A pallet magazine raises its stack with upright air cylinders. Each stands on a small bracket inside the frame. Origin: the cylinder's axis, on the plane where it stands.

- Cylinder: 50 mm bore at 6 bar, pushing down on the bracket with 1.2 kN. Its base flange is 64 × 104 mm and 8 mm thick, with 9 mm holes at (−20, −42) and (20, 42) for M8 × 16 screws, driven from above.
- Frame: a vertical steel face at x = 51. A steel upright has its face at y = 80 at one end of the magazine and at y = −80 at the other.
- A conveyor's side frame passes 13 mm below the origin plane.
- Pallets pass at x = −54.
- 120 a year, one design for all places.

With 13 mm of height below the cylinder, a bracket with ribs underneath has no room. A flat plate 8 mm thick fits and leaves 5 mm over the conveyor.

It is welded along x = 51 and, at one end, to the upright. Making it 160 mm long, symmetrical about the cylinder, lets the same piece meet the upright at either end. On the pallet side it stops at x = −34, just past the flange and 20 mm from a passing pallet.

Even if the upright carried nothing, the weld line would see 1180 × 51 / (160 × 8² / 6) = 35 MPa, so S235 is enough.

The two holes are tapped M8 through the full 8 mm. A 16 mm screw passes the flange and ends level with the underside, so no nut has to be reached above the conveyor. Laser cutting makes the outline and the pilot holes.

The part in CadQuery (millimetres):

```python
"""Lift foot."""

import cadquery as cq

WEB_T = 8
GUIDE_20_HEIGHT = 28
MAG_TUBE = 60
MAG_POST_X = 535
LIFT_BEAM_HALF = 500
PIVOT_X = 454
LIFT_YS = (-458, 458)
LIFT_BODY = 32
LIFT_SCREWS = [(-20, -42), (20, 42)]
LIFT_RAIL_Y = LIFT_BEAM_HALF + WEB_T + GUIDE_20_HEIGHT
SHIM_T = 2
UPRIGHT_Y = LIFT_RAIL_Y + SHIM_T

sill, half = MAG_POST_X - MAG_TUBE / 2 - PIVOT_X, UPRIGHT_Y - LIFT_YS[1]
back = -LIFT_BODY - 2

result = (
    cq.Workplane("XY", origin=(back, 0, -WEB_T))
    .box(sill - back, 2 * half, WEB_T, centered=(False, True, False))
    .edges("|Z and <X")
    .fillet(4)
    .faces(">Z")
    .workplane(origin=(0, 0, 0))
    .pushPoints(LIFT_SCREWS)
    .hole(8)
)
```
